- This is the lowest piece of a walking robot's leg. It touches the floor and is guided by two shins.
- Datum: the rear pin's axis, with x toward the front pin and y up.
- Both pins have a running diameter of 3.2 mm. The front one is at (25, 0).
- The floor contact is centred at (-18, -61.5).
- The foot swings in a 2.8 mm gap between twin shins and needs 0.15 mm free on each side.
- Just above the rear pin, keep within 10 mm of its axis; another link's end swings past there.
- Loads at the toe: 2.5 N upward in walking, and 3.1 N fore or aft if the foot jams and the motor stalls.
- Dry indoor floors. Two a year.

The gap less its two clearances gives a 2.5 mm plate. MDF of that thickness is equally strong along both directions of the sheet, which suits a piece loaded at a corner.

The outline is a wedge that runs from both pins down to the toe, so it widens as the bending grows. With 3.1 N across the toe the stress stays below 4 MPa. The toe is rounded to 0.7 mm about the given contact point.

A jam turns the foot about its pins. The front shin holds it only along its own length, and with the foot on the floor it leans to 46° from the line of the pins. That leaves a lever of 25 x sin 46° = 18 mm and loads each pin with about 3.1 x 61.5 / 18 = 10.6 N. Spread over 3.2 x 2.5 mm, that is about 1.3 MPa in the hole. The holes are 3.4 mm, for 0.2 mm of play, with lead-ins on both faces, and at least 1.9 mm of board remains around them.

The top edge dips between the pins and stays 4.5 mm above the rear one. Its corners carry a 1.2 mm radius, which a 2 mm cutter can follow.

The part in CadQuery (millimetres):

```python
"""Foot."""

import math
import cadquery as cq

PLATE_T = 2.5  # brown fibreboard
RUN_PLAY = 0.2
LEAD_IN = 0.3
COLLAR_D = 3.2
COLLAR_FREE = COLLAR_D + RUN_PLAY
FOOT_PITCH = 25
TOE, TOE_R = cq.Vector(-18, -61.5), 0.7  # from the rear pin, with the front pin along x
FOOT_TOP = [(32, 0), (23.5, 7), (14, -5), (2, 4.5), (-3, 4.5)]
INNER_R = 1.2  # what the cutter leaves in a corner


front, rear = ((cq.Vector(corner) - TOE).normalized() for corner in (FOOT_TOP[0], FOOT_TOP[-1]))
tip = TOE - (front + rear).normalized() * (TOE_R / math.sin(front.getAngle(rear) / 2))
foot = (
    cq.Workplane("XY")
    .workplane(offset=-PLATE_T / 2)
    .polyline([(tip.x, tip.y), *FOOT_TOP])
    .close()
    .extrude(PLATE_T)
    .edges("|Z and (not <Y)")
    .fillet(INNER_R)
    .edges("<Y")
    .fillet(TOE_R)
)
for side in (">Z", "<Z"):
    foot = (
        foot.faces(side)
        .workplane(origin=(0, 0, 0))
        .pushPoints([(0, 0), (FOOT_PITCH, 0)])
        .cskHole(COLLAR_FREE, COLLAR_FREE + 2 * LEAD_IN, 90)
    )

result = foot
```
